The electronics at the rear of a small robot joint need a cover, 40 h7 outside like the body, that also takes heat from a soft pad, 4 mm thick when free, lying on the drive board at z = 5 mm (z runs forward from the cover's rear face). It fits over a 37.97 mm rim at z = 19.5 to 21, where the housing's face stands, and rests on three posts at z = 1.5, on a 25 mm circle at 0°, 120° and 240°, that pass M2 screws with 3.5 mm countersunk heads; a bush of 8.06 mm carries a cable tube on the axis. Sockets 3 mm wide reach back to z = 0.3: one 6 mm long at radius 14.4 and -25°, nearly radial, and two along the rim, 5 mm long at 15.6 and 21.5°, and 4 mm at 14.6 and 59°; 1,500 a year, indoors, IP40.

Heat has to spread from a small pad to the outside, so the cover is aluminium, 6061-T6. At this volume it is turned from bar, with cup and bush seat in one chucking so that the tube runs on the body's axis; windows and holes are milled, and it is anodised.

The 38 mm bore leaves a 1 mm wall. The end is 1.5 mm thick, so the pad is squeezed from 4 to 3.5 mm against the board, and the countersinks, 0.65 mm deep, keep metal under the heads. The wall stops at z = 20.8. That 0.2 mm seam lets the screws seat the cover on the posts, not on the housing.

An 8 mm bore grips the bush by 0.06 mm and runs on through a boss, 10.5 mm across and 1.5 mm high. The windows are 4.4 mm wide and 7.4, 6.4 and 5.4 mm long, which leaves 0.7 mm at each socket's sides and ends. There are also two 0.8 mm holes. All openings are chamfered outside.

IP40 sets these sizes, as it must keep out a 1 mm wire. Windows 5.3 mm wide would leave 1.15 mm beside the sockets and let one pass, and so would 2 mm holes.

The model, in CadQuery:

```python
"""Rear cover."""

import math
import cadquery as cq

BODY_D = 40
BOSS_H = 1.5
COVER_L = 21
EDGE, LEAD = 0.2, 0.3  # broken edges; lead-in chamfers
CLEARANCE = {1.6: 1.8, 2: 2.2}
COVER_BORE, COVER_END_T, COVER_EDGE = 38, 1.5, 0.4
SEAM_GAP = 0.2  # the screws seat the cover on the boards' posts; the seam takes up their tolerance
BOSS_D, BOSS_BORE, BOSS_FILLET = 10.5, 8, 0.5
POST_PCD = 25
POST_ANGLES = (0, 120, 240)
COVER_HEAD_D = 3.5
WINDOW_W, WINDOW_R, WINDOW_EDGE = 4.4, 1.2, 0.15  # 0.7 beside the sockets keeps out the 1 mm wire of IP40
WINDOWS = {4: (14.4, -25, -4, 7.4), 3: (15.6, 21.5, 90, 6.4), 2: (14.6, 59, 94, 5.4)}  # ways: radius, angle, turn from radial, length
SIGHT_D, SIGHTS = 0.8, ((10, 28), (9.3, 133))  # radius and angle of the two small holes, which keep out that wire too


def polar(radius, angle):
    return radius * math.cos(math.radians(angle)), radius * math.sin(math.radians(angle))


def half_section(*corners):
    """The sketch of a round piece, from its corners as (diameter, z)."""
    return cq.Workplane("XZ").polyline([(d / 2, z) for d, z in corners]).close()


def rims(piece, *corners):
    """A piece's edges that run round its axis at (diameter, z)."""
    return piece.edges("%CIRCLE").filter(
        lambda e: any(abs(2 * e.radius() - d) < 1e-4 and abs(e.Center().z - z) < 1e-4 for d, z in corners))


rim_z = COVER_L - SEAM_GAP
cover = half_section(
    (BOSS_BORE, -BOSS_H), (BOSS_D, -BOSS_H), (BOSS_D, 0), (BODY_D, 0), (BODY_D, rim_z), (COVER_BORE, rim_z),
    (COVER_BORE, COVER_END_T), (BOSS_BORE, COVER_END_T)).revolve(360, (0, 0, 0), (0, 1, 0))
cover = rims(cover, (BOSS_D, 0)).fillet(BOSS_FILLET)
cover = rims(cover, (BODY_D, 0)).chamfer(COVER_EDGE)
cover = rims(cover, (BOSS_D, -BOSS_H), (COVER_BORE, rim_z), (BOSS_BORE, COVER_END_T)).chamfer(LEAD)
cover = rims(cover, (BOSS_BORE, -BOSS_H)).chamfer(EDGE)

# Socket windows and sight holes, with chamfered edges
for radius, angle, turn, length in WINDOWS.values():
    window = (
        cq.Workplane("XY")
        .box(length, WINDOW_W, COVER_END_T, centered=(True, True, False))
        .edges("|Z").fillet(WINDOW_R)
        .rotate((0, 0, 0), (0, 0, 1), angle + turn)
        .translate((*polar(radius, angle), 0))
    )
    cover = cover.cut(window)
# On the rear face only the windows have open edges; the others are whole circles
cover = cover.edges().filter(lambda e: abs(e.Center().z) < 1e-4 and not e.IsClosed()).chamfer(WINDOW_EDGE)

# Seen from the rear, y and the angles run the other way
rear = cq.Workplane(cq.Plane(origin=(0, 0, 0), xDir=(1, 0, 0), normal=(0, 0, -1)))
cover = (
    cover.copyWorkplane(rear)
    .pushPoints([polar(r, -a) for r, a in SIGHTS])
    .cskHole(SIGHT_D, SIGHT_D + 2 * WINDOW_EDGE, 90)
)
cover = (
    cover.copyWorkplane(rear)
    .pushPoints([polar(POST_PCD / 2, -a) for a in POST_ANGLES])
    .cskHole(CLEARANCE[2], COVER_HEAD_D, 90)
)

result = cover
```
